Vacuum-tight link between a steel flange and an alumina disc that carries electrical pins. Heights are from its chamber end.

- At height 0 it meets a 304L lip, 0.5 thick, with an 18.6 bore. That joint is made last, from the chamber side.
- At the top it holds the disc: a metallised stem 17.42 across and 3.5 long, under a head 23.4 across whose underside is at height 32.
- From height 8.5 upward it passes a steel bore of 18.8 without touching.
- Pins inside reach out to radius 7.1 and must stay at least 1 away.
- Vacuum inside, 1 bar outside; the disc presses down with 27 N.
- Baked to 450 °C; the disc's joint is made near 920 °C.
- Needed: 400 a year.

Steel would squeeze the ceramic as it cools from brazing, so the sleeve is Kovar, which expands nearly like alumina. What mismatch remains, mostly at the steel lip, is taken by bending, and that calls for a thin wall. At 0.5 it matches the lip for an even edge weld, and the atmosphere causes only 0.1 × 9.25 / 0.5 = 1.9 MPa.

It is turned from tube to 18.5 outside and 17.5 inside, 32 long. That gives 0.05 a side in the lip, 0.15 in the outer bore, 1.65 to the pins and a braze gap of 0.04 round the stem. The bore is straight, with no ledge to trap gas. A 0.2 chamfer at the top clears the corner under the head and fills with braze. Nickel plating helps the filler wet; the weld end stays bare.

The model, in FreeCAD:

```python
"""Sleeve."""

import FreeCAD as App
import Part
from FreeCAD import Vector

EDGE = 0.2  # broken edges
PORT_D = 18.6  # takes the sleeve
LIP = 0.5
SLEEVE_PLAY = 0.1  # outlasts plating and furnace
SLEEVE_D, SLEEVE_H = PORT_D - SLEEVE_PLAY, 32
SEAT_D = SLEEVE_D - 2 * LIP


def circle(part, d, z):
    """The round edge of diameter d at height z."""
    return [e for e in part.Edges if isinstance(e.Curve, Part.Circle) and abs(e.Curve.Radius - d / 2) + abs(e.Curve.Center.z - z) < 1e-3]


sleeve = Part.makeCylinder(SLEEVE_D / 2, SLEEVE_H)
sleeve = sleeve.cut(Part.makeCylinder(SEAT_D / 2, SLEEVE_H + 2, Vector(0, 0, -1)))
sleeve = sleeve.makeChamfer(EDGE, circle(sleeve, SEAT_D, SLEEVE_H))  # clears the corner under the insulator's head, and fills with braze

result = sleeve
Part.show(result)
```
